- One of two side walls of a tower that joins a steered wheel to a vineyard tractor's frame.
- Datum: where the bulkhead's front meets the steering seat's top; (forward, up) in mm.
- Welded to the seat along its foot, the bulkhead to 515 up, and the nose plate at 454 forward.
- An arch seat rests on it from (307, 405) to (454, 469), at 23.5°. A rib meets its face at 0 to 44 forward, 497 to 509 up.
- M6 nuts for a wall panel: 26 and 436 forward, each at 20, 245 and 445 up.
- Screws with 18 mm washers pass through at (432, 67) and (432, 423).
- A hand hole, 110 × 90 about (216, 435), stays open. M6 studs below it: 180 and 252 forward, 345 and 369 up.
- Load: 2.1 kN m in its plane.
- Outdoors, under covers. 240 a year.

All the neighbours meet this wall on straight lines, so it can be one flat plate: 4 mm S355, laser-cut with every hole and welded along its edges. The sloping top edge follows the arch seat at 23.5°.

A notch, 122 wide, leaves 6 mm round the hand hole. Below it a window of 280 × 170 with R50 corners saves about 1.4 kg. The weakest section lies between the two, where 79 mm of plate is left above the window and 135 below. The moment becomes a couple between these strips, 277 apart: 2,100 / 0.277 = 7.6 kN, or 28 MPa in the upper one where two stud holes cross it, before local bending.

The wall panel's nuts are pressed into 8.7 holes, as 4 mm is too thin for a good M6 thread. The two 20 mm holes let screw, washer and driver through to the far wall.

CAD program (OpenSCAD, mm):

```openscad
// Inner cheek. The sketch's x is the tractor's y, with forward at -y, and its y is the tractor's z, the height over the ground. The brief's datum lies at (-964, 995).

$fn = 96;

CLINCH_HOLE = 8.7;  // M6 self-clinching nuts for sheet thinner than the screw
NOSE_SCREW_Y = -1396;
NOSE_SCREW_Z = [1062, 1418];
DRIVER_HOLE = 20;
HAND_HOLE = [110, 90];
HAND_HOLES = [[-615, 1430], [-1180, 1430]];
TUNNEL_SCREWS = [for (y = [503, 990, 1400], z = [1015, 1240, 1440]) [-y, z]];
FLOOR_Z = 980;
FRAME_TOP = 1510;
WEB_T = 4;
SEAT_T = 15;
ARCH_SEAT_T = 20;
BULKHEAD_Y = 960;
TOWER_Y = 1418;
TOWER_BACK = BULKHEAD_Y + WEB_T;
SEAT_TOP = FLOOR_Z + SEAT_T;
INLET_STUDS = [for (y = [-36, 36], z = [-66, -90]) [y, z]];
INLET_STUD_HOLE = 6;
ARCH_AT = [-1323, 1657];  // y, z
ARCH_LEAN = 23.5;
ARCH_FOOT_U = -180;
FOOT_W = -150;

CHEEK_SCREWS = [for (p = TUNNEL_SCREWS) if (p[0] < -TOWER_BACK) p];
NOSE_SCREWS = [for (z = NOSE_SCREW_Z) [NOSE_SCREW_Y, z]];

// (y, z) of a point of the front arch.
function arch_point(u, w) =
    ARCH_AT + u * [sin(ARCH_LEAN), cos(ARCH_LEAN)] + w * [-cos(ARCH_LEAN), sin(ARCH_LEAN)];

// The points of a quarter circle; turn is 1 for counterclockwise, -1 for clockwise.
function quarter(centre, radius, start, turn) =
    let (steps = $fn / 4)
    [for (i = [0 : steps])
        let (angle = start + turn * 90 * i / steps)
        centre + radius * [cos(angle), sin(angle)]];

module window(x0, y0, x1, y1, radius) {
    translate([x0 + radius, y0 + radius])
        offset(r = radius)
            square([x1 - x0 - 2 * radius, y1 - y0 - 2 * radius]);
}

module holes(diameter, centres) {
    for (p = centres)
        translate(p) circle(d = diameter);
}

// A side of a tower, notched behind the hand hole.
module cheek_outline() {
    heel = arch_point(ARCH_FOOT_U - SEAT_T - ARCH_SEAT_T, FOOT_W);
    toe = [-TOWER_Y, heel[1] + (TOWER_Y + heel[0]) * tan(ARCH_LEAN)];
    y = HAND_HOLES[1][0];
    z = HAND_HOLES[1][1];
    a = HAND_HOLE[0] / 2 + 6;
    b = HAND_HOLE[1] / 2 + 6;
    top_r = 10;
    notch_r = 12;

    polygon(concat(
        [[-TOWER_Y, SEAT_TOP], [-TOWER_BACK, SEAT_TOP], [-TOWER_BACK, FRAME_TOP]],
        quarter([y + a + top_r, FRAME_TOP - top_r], top_r, 90, 1),
        quarter([y + a - notch_r, z - b + notch_r], notch_r, 0, -1),
        quarter([y - a + notch_r, z - b + notch_r], notch_r, -90, -1),
        [[y - a, heel[1]], heel, toe]
    ));
}

linear_extrude(height = WEB_T, center = true)
    difference() {
        cheek_outline();
        window(-1330, 1130, -1050, 1300, 50);
        holes(CLINCH_HOLE, CHEEK_SCREWS);
        holes(DRIVER_HOLE, NOSE_SCREWS);
        translate(HAND_HOLES[1]) holes(INLET_STUD_HOLE, INLET_STUDS);
    }
```
